- The cross bar at the foot of a stair that tips back about its lowest step. It ties two floor arms together and carries the stair's pivots.
- Datum: the floor, under the middle of the pivot axis; x along that axis, y toward the stair's top. The axis is 100 high.
- Pivot blocks: 28 wide, 50 long, centred at x = ±503, y = 0, standing 50 above the floor.
- Floor arms: box section 80 wide and 50 high, centred at x = ±520. They butt against this part at y = 60.
- Anchor tabs: one at each end, outside the arms, with anchors at x = ±625.
- The stair's lowest corners swing down to 70 above the floor.
- Load: 1.5 kN down from a person on the first step; about 6 kN up, shared by the two pivots, when one stands on the top tread.
- Dry hall; four a year.

The bar lies on the floor along its whole length, so a person's weight doesn't bend it. What remains is the upward pull at the pivots, 122 mm from the anchors: 3,000 × 122 / 14,700 = 25 MPa. Plain S235 box section is enough.

I take 80 × 50 × 4, the arms' own size. Laid flat, its top is at 50, level with the arms and the pivot blocks' feet, and the stair's corners pass 20 mm above it. Upright, at 80, it would foul them.

The length is 1,120: arms at ±520 are 80 wide, so the bar's ends finish flush with their outer sides and the anchor tabs weld straight on. Both cuts are square, and there are no holes.

From y = 60 the bar reaches back to −20. The pivot blocks therefore overhang its back edge by 5 mm, which I accept to keep the bar from sticking out further behind the first step.

The model, in build123d:

```python
"""Foot bar. The origin is on the floor under the bar's own middle, which lies at y = 20 from the pivot axis."""

import math
from build123d import *

FOOT_TUBE = (80, 50, 4)
FOOT_BAR = 1120


def tan(a):
    return math.tan(math.radians(a))


def box_section(section):
    w, h, wall = section
    with BuildSketch(mode=Mode.PRIVATE) as tube:
        RectangleRounded(w, h, 2 * wall)
        RectangleRounded(w - 2 * wall, h - 2 * wall, wall, mode=Mode.SUBTRACT)
    return tube.sketch


section = FOOT_TUBE
x0 = -FOOT_BAR / 2
x1 = FOOT_BAR / 2
start = 0
end = 0

w, h = section[:2]
with BuildPart() as bar:
    extrude(Plane((x0 - w, 0, h / 2), x_dir=(0, 1, 0), z_dir=(1, 0, 0)) * box_section(section), x1 - x0 + 2 * w, dir=(1, 0, 0))
    split(bisect_by=Plane((x0, 0, 0), z_dir=(1, -tan(start), 0)))
    split(bisect_by=Plane((x1, 0, 0), z_dir=(-1, tan(end), 0)))

result = bar.part
```
